- Job: carry the lower end of a steel gear arbor in the aluminium deck of a micro servo, and take the end thrust of a gear that spins on the same arbor.
- Datum: the deck's upper face, on the arbor's axis. The deck is 1.25 mm thick, with a motor directly beneath.
- Seat: a 2.00 mm reamed hole with a sink of 2.8 mm diameter, 0.25 deep.
- Arbor: 1.09 mm, hardened and ground, reaching 1.08 below the datum. It enters from above at assembly.
- The gear's lower face must run 0.15 above the datum. Only its core, 1.74 mm across, may rub; a wheel lies flush round it.
- Radial load up to 50 N in short stall peaks. Arbor up to 667 rpm, gear up to 9,430 rpm, greased.
- 2,000 a year.

A hardened arbor under 50 N would wear an aluminium hole, so the bush is phosphor bronze. Turning from bar gives every surface. The bore is then sized and the seat ground.

The body is 2.01 mm, a press of 0.01 mm in its hole. The press closes the bore by up to about 0.004 mm, nearly half of the arbor's 0.01 mm play, so a ball sizes it to 1.10 mm again once the bush is in the deck, before the motor goes in. A flange, 2.6 x 0.3 mm, sits on the floor of the sink and sets the height. The bush is 1.3 mm long and ends 0.1 mm short of the deck's underside, clear of the motor.

The 1.10 mm bore carries the arbor over about 0.93 mm: 50 / (1.09 x 0.93) = 49 MPa at the peak.

A pad 1.7 mm across stands 0.1 mm above the flange. It touches the gear inside its 1.74 mm core and keeps the wheel off the flange. A 0.15 mm countersink leads the arbor in.

The model, in build123d:

```python
"""Deck bush. Origin: the end that is pressed in first, 1.15 below the deck's upper face."""

from build123d import *

LEAD_IN = 0.15  # on both parts of a fit, 0.3 together
LOWER_JOURNAL_D = 1.1
FILLET_R = 0.15  # countersink at the top of the bore
BUSH_D, BUSH_L, BUSH_PRESS = 2, 1.3, 0.01
BUSH_FLANGE_D, BUSH_FLANGE_T, BUSH_PAD_W, BUSH_PAD_H = 2.6, 0.3, 0.3, 0.1
BUSH_HEAD_H = BUSH_FLANGE_T + BUSH_PAD_H
ON_BASE = (Align.CENTER, Align.CENTER, Align.MIN)
HANGING = (Align.CENTER, Align.CENTER, Align.MAX)


def rim(part, z, k):
    """The k-th smallest circular edge at this height."""
    return part.edges().filter_by(GeomType.CIRCLE).filter_by_position(Axis.Z, z - 1e-4, z + 1e-4).sort_by(SortBy.RADIUS)[k]


bore = LOWER_JOURNAL_D

with BuildPart() as sleeve:
    Cylinder((BUSH_D + BUSH_PRESS) / 2, BUSH_L - BUSH_PAD_H, align=ON_BASE)
    chamfer(rim(sleeve, 0, 0), LEAD_IN)
    with Locations((0, 0, BUSH_L - BUSH_HEAD_H)):
        Cylinder(BUSH_FLANGE_D / 2, BUSH_FLANGE_T, align=ON_BASE)
    with Locations((0, 0, BUSH_L)):
        Cylinder(bore / 2 + BUSH_PAD_W, BUSH_PAD_H, align=HANGING)
        CounterSinkHole(bore / 2, bore / 2 + FILLET_R, counter_sink_angle=90)

result = sleeve.part
```
